This part closes the front of a 690 V, 1600 A three-pole circuit breaker, 2,000 a year; it keeps fingers out, separates the poles and lets arc gas at x = ±32, ±106 and ±170 mm leave upward. From the middle of the 426 × 312 mm base's lower front edge, the handle's axis is 175 mm up and 7 mm forward, its shroud is 68 mm wide with a 72 mm radius, its 59 × 12.5 mm grip swings from 15.5° down to 17.5° up, the arc chutes reach 69.4 mm forward, and a 151 mm wide trip unit fills the lowest 10.5 mm. The base has M5 threads at (±69, 301.5), (0, 27.5) and (±138, 27.5), M6 threads at (±73, 73) and (±205, 19), and barrier grooves 3.4 mm wide at x = ±77.5; four rubber buffers, 22 × 10 mm, at (±106, 173) and (±170, 173), start 2 mm behind its face and stop the opening contacts, about 10 J. The contacts' crossbar passes from pole to pole on 23.7 mm journals, its axis 134 mm up and 12 mm behind that face; sensor leads cross 32.5 mm up, just in front of the face. The chutes stand from 240 to 304 mm up, under screens with 6 mm slits that stop a finger, and the upper panel bolts sit at (±205.5, 291).

The cover must insulate, stand hot gas and take blows from inside. I compression-mould it in SMC, a glass-filled polyester that does not melt; 2,000 a year justify the mould.

- **Depth:** the inside is 70 mm deep, which clears the chutes by 0.6 mm. The front wall is 5 mm.
- **Raised window:** the shroud reaches 7 + 72 = 79 mm forward, past the main face at 75 mm. The cover therefore rises to 82 mm there. The window is about 62 × 60 mm, narrower than the shroud, so it also keeps the handle in.
- **Barriers:** 2.6 mm tongues enter the base's grooves, which closes the straight gap between poles over most of the height.
- **Buffers:** 21.6 mm pockets grip the 22 mm rubber. They are 4 mm deep and leave 6 mm free to compress. On each side a 4 mm rib ties two bosses together.
- **Vents:** six openings in the top edge, one above each arc chamber, send the gas away from the operator.

The part in FreeCAD (millimetres):

```python
"""Cover. x runs across, y up and z forward; the middle of the base's lower front edge lies at (0, 80, 81)."""

from math import radians, sin, tan
import FreeCAD as App
import Part
from FreeCAD import Vector

WIDTH, BOTTOM, TOP, SPLIT, DEPTH = 426, 80, 392, 81, 156
SIDE, DRAFT, SHUT_OFF, ROOT_R = WIDTH / 2, 0.6, 3, 2.5
PITCH = 138
POLES, HANDS = (-PITCH, 0, PITCH), (-1, 1)
BASE_WALL = 7
COVER_WALL = 5
BAY = 64
CEILING, BARRIER_X, WALL_X = DEPTH - COVER_WALL, (75, 80), 82
TONGUE_T, TONGUE_H, TONGUE_Z = 2.6, 6, ((94, 106), (119, 140), (166, 385))
BOLT_X = 205.5
BOLT_Z = (66, 371)
SEAMS, SLOT_Z = (124.5, 333), (153, 349)
CHAMBER = 32
VENT_W = 34
VENT_FROM = 105
VENT_SINK = 5.5
VENT_LEDGE = (1.5, 4)
GROUPS = [x + s * CHAMBER for x in POLES for s in HANDS]
BOSS_X, BOSS_H, BOSS_RISE, WINDOW_W, WINDOW_H = (-75, 100), 94, 7, 62, 60
RATING_AT = (-137.5, 265)
RATING_SIZE = (59, 73)
TYPE_AT = (63.5, 257)
RECESS = 0.6
LONG_SCREWS, LONG_SEAT = [(s * PITCH / 2, 381.5) for s in HANDS] + [(x, 107.5) for x in POLES], 150
DEEP_SCREWS, CORNER_SCREWS, DEEP_SEAT = [(s * 73, 153) for s in HANDS], [(s * 205, 99) for s in HANDS], 113
AXIS = Vector(214, 69, 0)
JOURNAL = 24
LANDINGS = [(x, 253) for x in GROUPS if abs(x) > BAY]
ANVIL = 79
BUFFER_D, BUFFER_H, BUFFER_FREE, BUFFER_BOSS = 22, 10, 6, 30
CHUTE_Z = 320
PIVOT = Vector(255, 88, 0)
SHROUD_R = 72
SHROUD_W = 68
CT_Z = 104.5
UNIT_W = 151
UNIT_H = 45
UNIT_Z = 68
PANEL_T = 3
UNIT_FRONT = CEILING - 0.5
RAIL_Y, RAIL = 16, 4


def pad(xs, ys, start, end, r=0, taper=DRAFT, rim=0):
    """A block that has its full size at z = start and tapers toward z = end; r rounds its corners, and rim its far end."""
    a, b, h = abs(xs[1] - xs[0]) / 2, abs(ys[1] - ys[0]) / 2, abs(end - start)
    lean = h * tan(radians(taper))
    block = Part.makeWedge(-a, 0, -b, lean - b, lean - a, a, h, b, b - lean, a - lean)
    block.Placement = App.Placement(Vector(sum(xs) / 2, sum(ys) / 2, start),
                                    App.Rotation(Vector(1, 0, 0), 90 if end > start else -90))
    if r:
        block = block.makeFillet(r, [e for e in block.Edges if e.BoundBox.ZLength > h / 2])
    if rim:
        block = block.makeFillet(rim, [e for e in block.Edges if abs(e.CenterOfMass.z - end) < 0.1])
    return block


def post(at, d, start, end):
    """A round boss or core pin of diameter d at z = start."""
    h = abs(end - start)
    return Part.makeCone(d / 2, d / 2 - h * tan(radians(DRAFT)), h, Vector(*at, start), Vector(0, 0, 1 if end > start else -1))


def eased(room, walls, r):
    """A room less the walls that stand in it, rounded in its upright corners and round one end."""
    room = room.cut(walls)
    room = room.makeFillet(r + 0.5, [e for e in room.Edges if e.BoundBox.ZLength > 10])
    return room.makeFillet(r, [e for e in room.Edges if abs(e.CenterOfMass.z - CEILING) < 0.1])


def span(middle, size):
    return middle - size / 2, middle + size / 2


def outline(corners):
    """A face through corners (x, y) or (x, y, radius)."""
    ends, arcs = [], []
    for i, (x, y, *radius) in enumerate(corners):
        at = Vector(x, y, 0)
        if radius:
            r = radius[0]
            a, b = [(Vector(c[0], c[1], 0) - at).normalize() for c in (corners[i - 1], corners[(i + 1) % len(corners)])]
            half = a.getAngle(b) / 2
            first, last = at + a * (r / tan(half)), at + b * (r / tan(half))
            middle = at + (a + b).normalize() * (r / sin(half) - r)
            ends.append((first, last))
            arcs.append(Part.Arc(first, middle, last).toShape())
        else:
            ends.append((at, at))
            arcs.append(None)
    edges = []
    for i, arc in enumerate(arcs):
        edges.append(Part.makeLine(ends[i - 1][1], ends[i][0]))
        if arc:
            edges.append(arc)
    return Part.Face(Part.Wire(edges))


def bar(corners, at, half):
    """A bar along x, half to each side of the middle, whose outline lies in y and z."""
    section = outline(corners)
    section.Placement = App.Placement(Vector(-half, *at), App.Rotation(Vector(1, 1, 1), 120))
    return section.extrude(Vector(2 * half, 0, 0))


def tongues():
    """Ribs under the cover's barriers that run in grooves of the base's."""
    return [pad(span(s * sum(BARRIER_X) / 2, TONGUE_T), zs, SPLIT, SPLIT - TONGUE_H) for s in HANDS for zs in TONGUE_Z]


def vent_openings():
    """The opening in the floor of each vent's recess, which ends short of its sides and back."""
    opening = pad(span(0, VENT_W - 2 * VENT_LEDGE[0]), (VENT_FROM + VENT_LEDGE[1], CEILING - ROOT_R), TOP + 30, TOP - BASE_WALL - 1, 2)
    opening = opening.rotated(Vector(0, 0, 0), Vector(0, 1, 1), 180)
    return [opening.translated(Vector(x, 0, 0)) for x in GROUPS]


def cover_front_hollows():
    """Vent recesses, window, notches and counterbores: all that opens toward the operator."""
    hollows = [pad(span(x, VENT_W), (TOP - VENT_SINK, TOP + 8), DEPTH, VENT_FROM) for x in GROUPS]
    for x in POLES:
        hollows.append(pad(span(x, 15), (TOP - 11, TOP + 8), DEPTH, DEPTH - 10, 1.5))
        hollows.append(pad(span(x, 15), (TOP - 3, TOP + 8), DEPTH, VENT_FROM + 5))
    hollows.append(pad(span(0, WINDOW_W + 0.3), span(PIVOT.x, WINDOW_H), DEPTH + BOSS_RISE, CEILING))
    hollows += [pad(span(s * BOLT_X, 6), span(z, 17), DEPTH, DEPTH - 12, 2) for s in HANDS for z in SLOT_Z]
    hollows += [post(at, 10.5, DEPTH, LONG_SEAT) for at in LONG_SCREWS]
    hollows += [post(at, 16, DEPTH, DEEP_SEAT) for at in DEEP_SCREWS]
    for s, (x, z) in zip(HANDS, CORNER_SCREWS):
        hollows.append(pad((x - s * 7.5, x + s * 24), span(z, 16), DEPTH, DEEP_SEAT, 7.5))
    return hollows


def cover_rear_hollows():
    """The inside of the cover."""
    inner, low, high, rib, mouth = SIDE - COVER_WALL - 1, BOTTOM + COVER_WALL, TOP - BASE_WALL + 0.5, span(LANDINGS[0][1], 4), ANVIL + BUFFER_FREE
    # the seams of the bosses are turned into the barriers
    bosses = [post(at, d, CEILING, SPLIT).rotated(Vector(*at, 0), Vector(0, 0, 1), -115 if at[0] > 0 else -65)
              for places, d in ((LONG_SCREWS, 16), (DEEP_SCREWS, 23)) for at in places]
    rooms = [eased(pad(span(0, 2 * BARRIER_X[0]), (low, high), SPLIT, CEILING), bosses, ROOT_R)]
    walls = []
    for s, (x, z) in zip(HANDS, CORNER_SCREWS):
        xs = s * BARRIER_X[1], s * inner
        corners = [pad((s * (BOLT_X - 12.5), s * SIDE), (BOLT_Z[1] - 12.5, TOP), CEILING, SPLIT), pad((x - s * 12, x + s * 20), (BOTTOM - 10, z + 13), CEILING, SPLIT, 10)]
        rooms += [eased(pad(xs, zs, SPLIT, CEILING), bosses + corners, ROOT_R) for zs in ((low, rib[0]), (rib[1], high))]  # the rib between them carries the buffers
        rooms.append(pad(xs, span(LANDINGS[0][1], 20), SPLIT, mouth))
        rooms.append(pad(span(s * sum(BARRIER_X) / 2, 12), span(CT_Z + 8, 6), SPLIT, SPLIT + 6))  # way for the leads
        rooms.append(pad((s * (BOLT_X - 8), s * inner), span(BOLT_Z[1], 14), SPLIT, CEILING, 3, rim=ROOT_R))  # the panel bolt's pocket is walled off from the pole
        walls += [pad((s * 199, s * 220), span(h, 25), CEILING, DEPTH - 16, 4) for h in SLOT_Z]
    # stiffening rib
    walls.append(bar([(-6, 0), (-2.5, 0, 2), (-2.3, -10), (2.3, -10), (2.5, 0, 2), (6, 0), (0, 2)], (DEEP_SCREWS[0][1], CEILING), SIDE))
    # rib whose ramp lifts the chutes into place
    walls.append(bar([(-12, 0), (-8, 0, 2), (-7.7, -16), (-5.5, -16), (-0.1, -5), (0, 2)], (CHUTE_Z, CEILING), SIDE))
    walls += [pad(span(x, 19), (TOP - 15, TOP), CEILING, DEPTH - 14) for x in POLES]
    walls += [post(at, BUFFER_BOSS, CEILING, mouth) for at in LANDINGS]
    hollow = rooms[0].multiFuse(rooms[1:]).cut(walls)

    more = []
    for at in LANDINGS:
        more += [post(at, BUFFER_D - 0.4, mouth, ANVIL + BUFFER_H), post(at, 11, mouth, CEILING)]
    for at in LONG_SCREWS:
        more += [post(at, 8.5, SPLIT, LONG_SEAT - 10), post(at, 5.8, LONG_SEAT - 10, LONG_SEAT)]
    more += [post(at, 7.3, SPLIT, DEEP_SEAT) for at in DEEP_SCREWS + CORNER_SCREWS]
    more += [pad(xs, span(PIVOT.x, 54), CEILING, CEILING + BOSS_RISE, 3, 10) for xs in ((BOSS_X[0] + 6, -34), (34, BARRIER_X[0] - 4))]
    # room for the shroud
    shroud = Part.makeCylinder(SHROUD_R + 1, 2 * WINDOW_W, Vector(WINDOW_W, PIVOT.x, PIVOT.y), Vector(-1, 0, 0))
    more.append(shroud.common(pad(span(0, SHROUD_W + 6), span(PIVOT.x, 120), CEILING, DEPTH + BOSS_RISE)))
    more.append(pad(span(0, UNIT_W + 2.4), (BOTTOM - 1, UNIT_Z + UNIT_H / 2 + 1.2), SPLIT, DEPTH))  # bay of the trip unit
    # its outer edges lean, where the mould shuts on itself
    leaning = pad(span(0, UNIT_W + 9.5), span(BOTTOM, 16), SPLIT, DEPTH, taper=SHUT_OFF)
    more.append(leaning.common(pad((-SIDE, SIDE), (BOTTOM - 10, BOTTOM + 2.2), SPLIT, DEPTH)))
    more += [pad(span(x, 24), (TOP - 1.5, TOP + 5), SPLIT, SPLIT + 2) for x in POLES]  # prising notches
    return hollow.multiFuse(more)


def rails(size):
    """The two V guides that reach into the trip unit's clear guard, and keep its front panel in while the guard is off."""
    return [outline([(x + size, RAIL_Y), (x, RAIL_Y + size), (x - size, RAIL_Y), (x, RAIL_Y - size)])
            for x in [s * (UNIT_W / 2 + 0.5) for s in HANDS]]


def journal_room():
    """The cover's tongues close round the crossbar."""
    return Part.makeCylinder(JOURNAL / 2 + 0.3, 2 * WALL_X, Vector(WALL_X, AXIS.x, AXIS.y), Vector(-1, 0, 0))


face = DEPTH + BOSS_RISE
part = pad((-SIDE, SIDE), (BOTTOM, TOP), SPLIT, DEPTH, 2, rim=1)
sections = []
for d, inset, h in ((DEPTH, 0, BOSS_H), (face, 6, WINDOW_H - 2)):
    x0, x1 = BOSS_X[0] + inset / 2, BOSS_X[1] - inset / 2
    y0, y1 = span(PIVOT.x, h)
    section = outline([(x0, y0, 4), (x1, y0, 4), (x1, y1, 4), (x0, y1, 4)])
    sections.append(section.translated(Vector(0, 0, d)).OuterWire)
part = part.fuse(Part.makeLoft(sections, True))
strips = []  # sunk strips above and below the window
for s in HANDS:
    end, edge = PIVOT.x + s * BOSS_H / 2, PIVOT.x + s * (WINDOW_H / 2 - 2)
    strips.append(bar([(end, DEPTH), (end, face + 1), (edge, face + 1), (edge, face - 1.5)], (0, 0), WINDOW_W / 2))
part = part.cut(strips)
part = part.cut(cover_rear_hollows())
part = part.cut(cover_front_hollows())
part = part.cut(vent_openings())
part = part.cut([pad((-SIDE, SIDE), span(z, 1.2), DEPTH, DEPTH - RECESS, taper=20) for z in SEAMS])
x, z = RATING_AT
part = part.cut(pad(span(x, RATING_SIZE[0] + 1.5), (209, z + RATING_SIZE[1] / 2 + 0.7), DEPTH, DEPTH - RECESS, 1))
part = part.cut(pad((-153, -112), (216, 228), DEPTH - RECESS, DEPTH - 2 * RECESS, 1))
part = part.cut(pad(span(TYPE_AT[0], 51), span(PIVOT.x, 32), face, face - RECESS, 1))
guides = [rail.translated(Vector(0, UNIT_Z, DEPTH)).extrude(Vector(0, 0, UNIT_FRONT + PANEL_T + 0.5 - DEPTH)) for rail in rails(RAIL - 0.6)]
part = part.multiFuse(guides + tongues())
part = part.cut(journal_room())

result = part.removeSplitter()
Part.show(result)
```
